This plate lies between a robot arm's foot and its pedestal, and carries a cable box behind the foot. Origin: the arm's axis; y points rearward.

- Pedestal head below: 214 mm square, with M12 threads on a 160 mm square and 8 mm dowels at (87, −55) and (−87, 55). Screws and dowels pass through to the foot, which is 194 mm square.
- A sheet-metal cabinet top lies 1 mm below the pedestal's top face. Its 218 mm square opening round the head, with 5 mm corner radii, must be covered.
- Cables and hoses rise through a 66 mm hole in that top at (0, 170), and through this plate in a snap-in bush made for a 60 mm hole in 10 mm plate.
- Cable box: 184 mm wide, from y = 98 to 265, held by two M5 screws at (±62, 215).
- Somebody may lean on the rear end with 500 N; the cabinet top must not be touched.
- Dry hall; 200 a year.

Leaning on the overhang is what sizes this plate. It reaches 161 mm past the pedestal head. At 10 mm thick and 220 mm wide, 500 N bends its end down 500 × 161³ / (3 × 210,000 × 18,300) = 0.2 mm, inside the 1 mm gap. At 5 mm thick it would sink about 1.4 mm and rub on the cabinet.

The outline is 220 × 380 mm with 8 mm corners. It covers the square opening by 1 mm at each side and 3 mm in front, and ends 3 mm behind the box.

It is laser cut from S235. Four 13.5 mm holes pass the M12 screws. The dowel holes are 9 mm, so foot and pedestal locate on each other and not on this plate. A 60 mm hole takes the cables, and two M5 threads hold the box. The upper edge, which hands can reach, is brushed round before powder coating. The clamped faces are masked and stay bare, 194 mm square under the foot and 214 mm square on the pedestal head: powder there would creep, and the M12 screws that hold the arm would slacken.

The part in OpenSCAD (millimetres):

```openscad
// Adapter plate.

$fn = 96;

adapter_w = 220;
adapter_t = 10;
adapter_front = -112;
adapter_rear = 268;
adapter_r = 8;
duct_y = 170;
duct_d = 60;
foot_pitch = 160;
foot_dowel = [87, -55];
clear_8 = 9;
clear_12 = 13.5;
eps = 0.01;

function corners(x, y) = [[x, y], [-x, y], [-x, -y], [x, -y]];

foot_points = corners(foot_pitch / 2, foot_pitch / 2);
foot_dowels = [foot_dowel, -foot_dowel];
box_floor_points = [for (side = [1, -1]) [side * 62, duct_y + 45]];

module drilled(points, d, depth) {
    for (p = points)
        translate([p[0], p[1], -eps])
            cylinder(d = d, h = depth + 2 * eps);
}

module oblong(x, y, r) {
    translate([x[0], y[0]])
        offset(r = r)
            offset(delta = -r)
                square([x[1] - x[0], y[1] - y[0]]);
}

// A flat piece on z = 0; holes are [points, diameter].
module plate(thickness, holes = []) {
    difference() {
        linear_extrude(thickness)
            children();
        for (hole = holes)
            drilled(hole[0], hole[1], thickness);
    }
}

module adapter_plate() {
    plate(adapter_t, [
        [foot_points, clear_12],
        [foot_dowels, clear_8],
        [[[0, duct_y]], duct_d],
        [box_floor_points, 5]
    ])
        oblong([-adapter_w / 2, adapter_w / 2], [adapter_front, adapter_rear], adapter_r);
}

adapter_plate();
```
